Six sealed power units of a sweeper, 3.5 kg together, have to be reached through its right door. All are 100 mm high, with M4 screws 114 mm apart above and below; their widths are 120, 90, 90, 70, 70 and 60 mm. Measured back from a datum in the bumper, 12 mm ahead of the nose, and up from the paving, a 30 mm square frame tube runs overhead, its middle rising from 921 mm at 190 to 962 mm at 468. The room lies between a post at 186 and a tank's filler neck at 473. Below, a battery is drawn out sideways from 326 to 558, its top passing at 565. Four cable posts are welded on, two of them with feet near 571 up, at 252 and 309 back. Jolts reach 5 g; 200 a year.

I hang one plate from the overhead tube and put the units on it in two rows of three. The wider row adds up to 260 mm, and the plate is 278 mm long, which leaves 4 mm gaps and clears post and filler neck by 4 and 5 mm.

It is laser cut from 4 mm S235, welded to the tube's inner face and powder coated. In 4 mm, an M4 thread has more than five turns, so the twelve screws need no nuts behind the plate.

The top edge slopes with the tube's middle line. The lower edge has a step: ahead of the battery it reaches down to 552 mm, to give the two front cable posts a footing. From 322 mm back it rises to 574 mm, 9 mm above the battery on its way out.

The model, in build123d:

```python
"""Power panel, drawn lying flat: x runs back from the datum in the bumper, y up from the paving.
z = 0 is the middle of its thickness; the units go on the -z side."""

from math import radians, sin, tan
from build123d import *

DOOR_SEAM = 700
POST = 30
POSTS = {"Front": (339, 171, 940), "Middle": (383, DOOR_SEAM, 1015), "Rear": (312, 1258, 1040)}
FRONT_BEAM_Z = 920
TOP_BEAM_Z = 995
PANEL_T = 4
POWER_Y = (190, 468)
BOX = (450, 310)
BOX_AT = (455, 725)
UNITS = {  # width, height on the panel, depth, and the middle of each; only those named in ON_POWER sit on this panel
    "Computer": (190, 120, 60, [(344, 790)]),
    "Satellite receiver": (80, 100, 35, [(485, 790)]),
    "Router": (80, 100, 30, [(570, 790)]),
    "Safety relay": (45, 100, 60, [(638, 790)]),
    "Box fan": (66, 66, 30, [(BOX_AT[0] + BOX[0] / 2, 660)]),
    "Box vent": (66, 66, 14, [(BOX_AT[0] - BOX[0] / 2, 805)]),
    "Traction controller": (120, 100, 50, [(402, 668)]),
    "Brushless driver": (70, 100, 35, [(229, 668), (303, 668)]),
    "Main converter": (90, 100, 50, [(415, 802), (318, 802)]),
    "Small converter": (60, 100, 30, [(236, 802)]),
    "Display": (130, 90, 18, [(845, 490)]),
    "Isolator": (56, 64, 26, [(808, 345)]),
    "Charge socket": (56, 64, 26, [(870, 345)]),
    "Reset button": (40, 44, 12, [(923, 345)]),
    "Contactor": (50, 70, 70, [(298, 762), (298, 655)]),
    "Fuse holder": (36, 80, 35, [(305, 548)]),
    "Fuse box": (50, 140, 40, [(362, 520)]),
    "Water valve": (36, 44, 55, [(-296, 630)]),
    "Water pump": (64, 110, 62, [(-302, 798)]),
}
POWER_SKIRT = (552, 322, 574)


def level(z):
    return Plane.XY.offset(z)


def grid(a, b, about=(0, 0)):
    return [(about[0] + u, about[1] + v) for u in sorted({-a / 2, a / 2}) for v in sorted({-b / 2, b / 2})]


def outline(corners):
    """A face through corners (u, v) or (u, v, radius)."""
    runs = []
    for before, here, after in zip([corners[-1], *corners], corners, [*corners[1:], corners[0]]):
        p = Vector(*here[:2])
        if len(here) < 3 or not here[2]:
            runs.append([p])
            continue
        a, b = (Vector(*before[:2]) - p).normalized(), (Vector(*after[:2]) - p).normalized()
        half = radians(a.get_angle(b)) / 2
        runs.append([p + a * here[2] / tan(half), p + (a + b).normalized() * here[2] * (1 / sin(half) - 1), p + b * here[2] / tan(half)])
    edges = []
    for run, then in zip(runs, [*runs[1:], runs[0]]):
        if len(run) == 3:
            edges.append(Edge.make_three_point_arc(*run))
        if (then[0] - run[-1]).length > 1e-6:
            edges.append(Edge.make_line(run[-1], then[0]))
    face = Face(Wire(edges))
    return face if face.normal_at().Z > 0 else -face


def prism(sketch, plane, depth, mode=Mode.ADD, taper=0):
    """Extrudes a sketch from a plane, in the piece that is being built."""
    return extrude(plane * sketch, depth, dir=plane.z_dir, taper=taper, mode=mode)


def sheet(sketch, t):
    """A flat blank, half its thickness to each side of z = 0."""
    prism(sketch, level(-t / 2), t)


def pierce(points, d):
    holes(points, d, level(-20), 40)


def studs(points, d, plane, depth, mode=Mode.ADD):
    extrude([plane * Pos(*p) * Face(Wire.make_circle(d / 2)) for p in points], depth, dir=plane.z_dir, mode=mode)


def holes(points, d, plane, depth):
    studs(points, d, plane, depth, Mode.SUBTRACT)


def ears(*names):
    """The two screws of each of these units."""
    return [at for name in names for middle in UNITS[name][3] for at in grid(0, UNITS[name][1] + 14, middle)]


ON_POWER = ("Traction controller", "Brushless driver", "Main converter", "Small converter")
TIE_RUN = (DOOR_SEAM - POSTS["Front"][1] - POST, TOP_BEAM_Z - FRONT_BEAM_Z)


def tie_z(y):
    """The height of the overhead tube's middle, y back from the datum."""
    return FRONT_BEAM_Z + (y - POSTS["Front"][1] - POST / 2) * TIE_RUN[1] / TIE_RUN[0]


(front, back), (low, step, high) = POWER_Y, POWER_SKIRT
with BuildPart() as p:
    sheet(outline([(front, low, 5), (step, low, 5), (step, high, 5), (back, high, 5), (back, tie_z(back), 5), (front, tie_z(front), 5)]), PANEL_T)
    pierce(ears(*ON_POWER), 4)

result = p.part
```
